This is the rear half of the skirt round a mobile robot's base. 100 a year, indoors, kicked and wiped daily. Zero is the floor under the robot's centre; y points rearward.

- It meets the front half at y = 0. That section is 474 wide at z = 30, leans in 1 degree a side, and ends at z = 311.
- A 3 mm window strip stands on top, outer faces at x = ±223 and y = 266.
- Guards over the wheels reach x = ±228 and y = 99, up to z = 196.
- Two blocks at x = ±214, y = 184 carry the cover on the chassis at z = 103.
- M4 threaded posts end at y = 274, x = ±62, z = 194.
- These must be reachable from behind: a 120 x 30 contact block at z = 150, its face at y = 288; a 30 diameter knob at z = 235; two 14 diameter buttons at x = ±55, z = 235.
- M16 ultrasonic sensors go at x = ±110, z = 125.

Technicians take it off to reach the battery.

A deep, open skirt at 100 a year suits vacuum forming: ABS over a raised tool, then routed from above and from behind, and painted. The 3 mm is the formed wall, not the sheet. With a 50 mm rim all round and an end wall past the seam, both cut off later, 0.23 m² of sheet stretches to about 0.64 m², 2.8 times. So the sheet must be 8 mm thick, which leaves 2.9 mm on average, and it is blown up first so that it thins evenly. The 1 degree lean lets it come off the tool.

The upright corners have a 75 mm radius, which keeps the sheet from thinning much more there than elsewhere. The top turns inward as a ledge about 20 mm wide. It carries the window strip and stiffens the rim. Its outer edge is rounded at 8 mm, and the flat begins just outside the strip. At z = 196 the inner wall is at 231 mm, 3 mm clear of the wheel guards.

Two 4.5 mm holes take the screws into the posts, so the cover comes off from behind. The other openings leave room for a formed part's spread: 1.5 mm round the contact block and 3 mm round knob and buttons. Only the sensors fit closely, in 16.6 mm holes, since they are clamped to the wall.

The part in CadQuery (millimetres):

```python
"""Rear cover. Its lower edge lies at z = 0, which is 30 above the floor, and its back faces -y: on the robot it is turned half round about z."""

import math
import cadquery as cq


def tan(degrees):
    return math.tan(math.radians(degrees))


def pair(x, y=0):
    return [(s * x, y) for s in SIDES]


SIDES = (1, -1)  # the robot's right, then its left, as the cover is drawn
CLEAR = {3: 3.4, 4: 4.5, 5: 5.5, 6: 6.6, 8: 9}  # clearance holes
HALF_W, HALF_L, CORNER_R = 237, 280, 75
WALL = 3
DRAFT = 1  # of the formed covers
SKIRT_Z = 30
BASE_TOP = 311
BASE_H = BASE_TOP - SKIRT_Z
SHOULDER_R, LEDGE_IN, SEAM = 8, 25, 0.6
SONAR_D = 16
REAR_SONAR_X, REAR_SONAR_Z = 110, 125
CONTACT_Z = 150
CONTACT_BLOCK = (120, 30, 26)
SWITCH_Z = 235
BUTTON_X = 55
BACK_SCREW_X = 62
BACK_SCREW_Z = 194


def rounded_rect(width, height, radius):
    return cq.Sketch().rect(width, height).vertices().fillet(radius)


def base_body(inset, past=0):
    less = inset - past * tan(DRAFT)
    return (
        cq.Workplane("XY", origin=(0, 0, -past))
        .placeSketch(rounded_rect(2 * (HALF_W - less), 2 * (HALF_L - less), CORNER_R - less))
        .extrude(BASE_H + past - inset, taper=DRAFT)
        .faces(">Z")
        .edges()
        .fillet(SHOULDER_R - inset)
    )


def top_opening():
    return rounded_rect(2 * (HALF_W - LEDGE_IN), 2 * (HALF_L - LEDGE_IN), CORNER_R - LEDGE_IN)


def cover_half():
    opening = (
        cq.Workplane("XY", origin=(0, 0, BASE_H - 2 * WALL))
        .placeSketch(top_opening())
        .extrude(2 * WALL)
    )
    other_half = (
        cq.Workplane("XY")
        .box(3 * HALF_W, 2 * HALF_L, 3 * BASE_H, centered=(True, False, True))
        .translate((0, -SEAM / 2, 0))
    )
    return base_body(0).cut(base_body(WALL, 5)).cut(opening).cut(other_half)


contact_opening = (
    cq.Workplane("XZ", origin=(0, -HALF_L, CONTACT_Z - SKIRT_Z))
    .placeSketch(rounded_rect(CONTACT_BLOCK[0] + 3, CONTACT_BLOCK[1] + 3, 6.5))
    .extrude(12, both=True)
)

round_openings = (
    cq.Workplane("XZ", origin=(0, -HALF_L, 0))
    .pushPoints([(0, SWITCH_Z - SKIRT_Z)])
    .circle(18)
    .pushPoints(pair(BUTTON_X, SWITCH_Z - SKIRT_Z))
    .circle(10)
    .pushPoints(pair(REAR_SONAR_X, REAR_SONAR_Z - SKIRT_Z))
    .circle(SONAR_D / 2 + 0.3)
    .pushPoints(pair(BACK_SCREW_X, BACK_SCREW_Z - SKIRT_Z))
    .circle(CLEAR[4] / 2)
    .extrude(12, both=True)
)

result = cover_half().cut(contact_opening).cut(round_openings)
```
